A winch worn on the back winds webbing, 30 mm wide and 1.1 mm a layer. Design the part it winds on. Distances run along the shaft from its shoulder.

- Shaft: 9.97 mm, from 0 to 39 mm, with a 0.5 mm root radius at the shoulder, whose face is 11.6 mm across. Its key, 3 x 3 x 20, stands 1.2 mm proud with its middle at 20 mm.
- The belt's middle runs at 20 mm.
- It takes 310 mm of travel, with at least one turn always left on.
- 2.66 N m must still give 150 N on the full roll. Peaks: 4 N m and 250 N.
- The belt's sewn eye goes on a shoulder screw, 4 x 35 mm with an M3 end. The eye's stitched lap, 45 mm long, lies under the first turn. A driver reaches it along the shaft through a hole 8.2 mm from the axis. The belt must be replaceable.
- Housing: 43 mm inside diameter, closed at 46 mm. It is wet and gritty.
- 1,000 a year.

150 N from 2.66 N m allows a roll radius of 17.7 mm. With a 22 mm core, the middle of the last layer lies at 17.5 mm when everything is wound in. The 40 mm flanges still stand about 2 mm above it. They are 32 mm apart, 1 mm clear of the belt on each side, and their inner rims are bevelled.

The core can hardly be smaller. The screw sits 8.2 mm out, and the eye round it reaches 11.2 mm, just about flush with the core. Its pocket is milled right through to the bore, since only 1.2 mm is left between screw and shaft. The screw's shoulder lies in the outer flange and its thread in the inner one, so both ends are held. Left sharp, the pocket's long rims would be 67° corners, and the loaded belt bends over one of them, which would cut it. So the rim is rounded to 1 mm, and round the pocket's corners too, since these begin 1.4 mm inside the belt's edges.

The keyway lies opposite the pocket. An M4 set screw under the belt holds the drum against the shoulder, where a chamfer clears the root radius. I turn it from 6061 for low weight; anodising would guard it against water and grit.

CAD program (FreeCAD, mm):

```python
"""Drum. It slides over its key against the shaft's shoulder, and a set screw under the belt keeps it there.
z runs along the shaft from the belt's middle, so that the shoulder lies at z = -20; the belt's eye lies on the +X side."""

import FreeCAD as App
import Part
from FreeCAD import Vector

SEAT_ROOT = 0.5  # the radius at the foot of a loaded shoulder
SHAFT_D = 10
KEY = 3
KEYWAY = 1.4
DRUM_CORE, DRUM_FLANGE, DRUM_GAP, DRUM_SPAN = 22, 40, 32, (-20, 19)  # for 30 mm webbing
ANCHOR_R, POCKET_WIDTH, POCKET_FLOOR, POCKET_CORNER, POCKET_RIM = 8.2, 8.6, 2, 2.2, 1  # POCKET_RIM: the radius over which the loaded belt bends
ANCHOR_HOLE = 4.1
DRUM_SET_SCREW = (4, 5)


def turned(profile):
    """A round piece from its section: (diameter, z)."""
    points = [Vector(d / 2, 0, z) for d, z in profile]
    face = Part.Face(Part.makePolygon(points + points[:1]))
    return face.revolve(Vector(0, 0, 0), Vector(0, 0, 1), 360)


def rod(x, y, d, start, end):
    return Part.makeCylinder(d / 2, abs(end - start), Vector(x, y, start), Vector(0, 0, end - start))


def seat(d, start, end, lead_in):
    """A bore with a lead-in at its mouth."""
    return turned([(0, start), (d + 2 * lead_in, start), (d, start + lead_in), (d, end), (0, end)])


DRUM_SEAT = SHAFT_D - 0.03
KEY_SIDE = App.Placement(Vector(0, 0, 0), App.Rotation(Vector(0, 0, 1), 180))  # the key lies opposite the belt's eye


def keyway(start, end):
    return Part.makeBox(SHAFT_D / 2 + KEYWAY, KEY, end - start, Vector(0, -KEY / 2, start))


FLANGE = [(DRUM_FLANGE, DRUM_GAP / 2 + 0.5), (DRUM_FLANGE - 1, DRUM_GAP / 2), (0, DRUM_GAP / 2)]
POCKET_LENGTH = DRUM_GAP - 0.4
DRUM_SCREW = App.Placement(Vector(0, DRUM_SEAT / 2 + DRUM_SET_SCREW[1], 0), App.Rotation(Vector(1, 0, 0), -90))

drum = rod(0, 0, DRUM_CORE, *DRUM_SPAN).transformed(KEY_SIDE.toMatrix())  # turned so that the cylinder's seam lies clear of the pocket

# pocket for the belt's eye
pocket = Part.makeBox(DRUM_FLANGE, POCKET_WIDTH, POCKET_LENGTH, Vector(POCKET_FLOOR, -POCKET_WIDTH / 2, -POCKET_LENGTH / 2))
pocket = pocket.makeFillet(POCKET_CORNER, [e for e in pocket.Edges if e.Length > DRUM_GAP])
drum = drum.cut(pocket)

# the pocket's rim, before the flanges close in on its ends
rim = [e for e in drum.Edges if e.BoundBox.XMin > SHAFT_D / 2]
drum = drum.makeFillet(POCKET_RIM, rim)

drum = drum.multiFuse([
    turned([(0, DRUM_SPAN[0]), (DRUM_FLANGE, DRUM_SPAN[0]), *((d, -z) for d, z in FLANGE)]),
    turned([*reversed(FLANGE), (DRUM_FLANGE, DRUM_SPAN[1]), (0, DRUM_SPAN[1])]),
]).removeSplitter()

for tool in (
    seat(SHAFT_D, *DRUM_SPAN, SEAT_ROOT),
    keyway(*DRUM_SPAN).transformed(KEY_SIDE.toMatrix()),
    rod(ANCHOR_R, 0, ANCHOR_HOLE, 0, DRUM_SPAN[1]),
    rod(ANCHOR_R, 0, 3, DRUM_SPAN[0], 0),
    rod(0, 0, DRUM_SET_SCREW[0], 5, -DRUM_CORE / 3).transformed(DRUM_SCREW.toMatrix()),
):
    drum = drum.cut(tool)

result = drum.removeSplitter()
Part.show(result)
```
